In a recirculating ball guide, each row of 4 mm balls leaves the loaded track, turns through 180° and goes back through a drilled passage. This part is the inner wall of that turn.

- Track and passage are 6.5 mm apart, centre to centre; the turn's axis lies midway between them, in the end face of the steel block.
- The passage is 4.3 mm in diameter.
- An end cap forms the outer wall. It has a half-round pocket for this part, 2.35 mm in radius about the turn's axis and 6.1 mm high, centred on the balls.
- The block's flat end face closes the pocket.
- Balls pass at up to 0.5 m/s, lightly oiled, and push only on each other.
- 1,200 a year.

The balls need a smooth inner curve that continues the 4.3 mm passage, on a part small enough to sit between two tracks 6.5 mm apart. I make it a half cylinder, 2.3 mm in radius and 6 mm high, which drops into the pocket with 0.05 mm to spare all round.

A round groove of 2.15 mm radius runs about the axis at 3.25 mm, half the spacing. It leaves a core of 3.25 − 2.15 = 1.1 mm radius at the waist. Above and below, two flanges about 1.1 mm thick at the rim keep the part upright in its pocket.

Acetal slides well against steel balls and runs quietly. At 1,200 a year it is injection-moulded. The flat back is the parting face: seen from there, the grooved half cylinder has no undercut, so a plain two-part mould releases it. The same flat then bears on the block and holds the guide in place.

CAD program (CadQuery, mm):

```python
"""Return guide."""

from math import sqrt
import cadquery as cq

BALL_Y = 17
RETURN_Y = 10.5
RETURN_D = 4.3
TURN_R = (BALL_Y - RETURN_Y) / 2
GUIDE_R = 2.3
GUIDE_H = 6

# Half height of the groove where it meets the outside of the guide
GROOVE_Z = sqrt((RETURN_D / 2) ** 2 - (TURN_R - GUIDE_R) ** 2)

result = (
    cq.Workplane("YZ")
    .moveTo(0, -GUIDE_H / 2)
    .lineTo(-GUIDE_R, -GUIDE_H / 2)
    .lineTo(-GUIDE_R, -GROOVE_Z)
    .threePointArc((RETURN_D / 2 - TURN_R, 0), (-GUIDE_R, GROOVE_Z))
    .lineTo(-GUIDE_R, GUIDE_H / 2)
    .lineTo(0, GUIDE_H / 2)
    .close()
    .revolve(180, (0, 0), (0, 1))
    .clean()
)
```
